- Pulls the moving end of a gliding energy chain along with a crane bridge.
- Datum: the chain's middle line at its end. The chain is 138 mm wide and 45 high. Its end bracket has two 9 mm holes, 96 mm apart and 60 above the datum.
- A 51 mm square arm above carries the post. Its underside is 394 mm above the datum, and its side lies 19 mm behind the bracket's face.
- Six cables leave the chain, turn back over it and cross the post's plane 170 mm above the datum. They are up to 18 mm thick and lie side by side over 107 mm.
- Another chain of the same width runs 159 mm to one side.
- The chain runs in a trough. A wall stands 70 mm to each side of the chain's middle; the higher one reaches 31 mm above the datum.
- Allow 500 N of push or pull.
- 30 a year.

The space between bracket and arm calls for a flat plate 19 mm thick. It is S355, laser cut, 150 mm wide and 398 mm high. The width leaves 15 mm to the chain in the next lane. The lower edge is 35 mm above the chain's middle, so it clears the chain itself and passes 4 mm over the trough's higher wall, and the upper end overlaps the arm's side by 39 mm for welding.

Two M8 threads match the bracket. The plate is thick enough to hold them without nuts.

The cables pass through a window of 116 x 30 mm with 8 mm corners. Only 34 mm of plate remains beside it, which makes this the weakest section. The chain's middle lies 185 mm below the window's upper edge, so 500 N gives 92.5 N m / 2,056 mm³ = 45 MPa there.

The part in FreeCAD (millimetres):

```python
"""Chain post. Y is up; the origin is the middle of the lower edge, 35 above the chain's middle line."""

import FreeCAD as App
import Part
from FreeCAD import Vector

T2 = 2.5
T19 = 19.05
T25 = 25.4
RAIL_T = 20
SEAT_T = 15.4
BLOCK_BASE = 72
COLUMN_L = 2770
GROUT = 30
SADDLE = dict(type="rect", w=152.4, h=25.4)
FOOT_TOP = GROUT + T25
RUNWAY_LOW = FOOT_TOP + COLUMN_L + T19 + SADDLE["h"]
RUNWAY = dict(type="box", w=203.2, h=254, wall=9.525, r=19)
RUNWAY_TOP = RUNWAY_LOW + RUNWAY["h"]
RAIL_Z = RUNWAY_TOP + SEAT_T + RAIL_T / 2
BRACKET = dict(type="box", w=76.2, h=38.1, wall=6.35, r=9)
TROUGH_Z = RUNWAY_LOW + 20 + BRACKET["h"]
CHAIN_H = 45
CHAIN_SCREWS = 96
CHAIN_EAR = 60
TURN_UP = 170
CHAIN_RIDE = CHAIN_H + 1
X_CHAIN_Z = TROUGH_Z + T2 + CHAIN_H / 2
DECK_Z = RAIL_Z + BLOCK_BASE
DECK_TOP = DECK_Z + T19
SPINE = dict(type="box", w=76.2, h=152.4, wall=9.525, r=19)
ARM = dict(type="box", w=50.8, h=50.8, wall=4.763, r=8)
BOX_AT = (-70, -265, DECK_TOP + SPINE["h"] + ARM["h"])
POST_W = 150
POST_LOW = X_CHAIN_Z + CHAIN_RIDE + 35
POST_WINDOW = (116, 30)


def row(pitch, count):
    return [(k - (round(count) - 1) / 2) * pitch for k in range(round(count))]


def rounded_plate(w, h, t, r, low):
    """Plate w x h with corners r, centred on X and Z, its lower edge at Y = low."""
    plate = Part.makeBox(w, h, t, Vector(-w / 2, low, -t / 2))
    corners = [e for e in plate.Edges if e.BoundBox.ZLength > t / 2]
    return plate.makeFillet(r, corners)


def holes(d, points, t):
    return [Part.makeCylinder(d / 2, t, Vector(x, y, -t / 2)) for x, y in points]


ride = X_CHAIN_Z + CHAIN_RIDE - POST_LOW
post = rounded_plate(POST_W, BOX_AT[2] - 12 - POST_LOW, T19, 6, 0)
# the cables come back through it
window = rounded_plate(*POST_WINDOW, 2 * T19, 8, ride + TURN_UP - POST_WINDOW[1] / 2)
post = post.cut(window)
for hole in holes(8, [(y, ride + CHAIN_EAR) for y in row(CHAIN_SCREWS, 2)], 2 * T19):
    post = post.cut(hole)

result = post
Part.show(result)
```
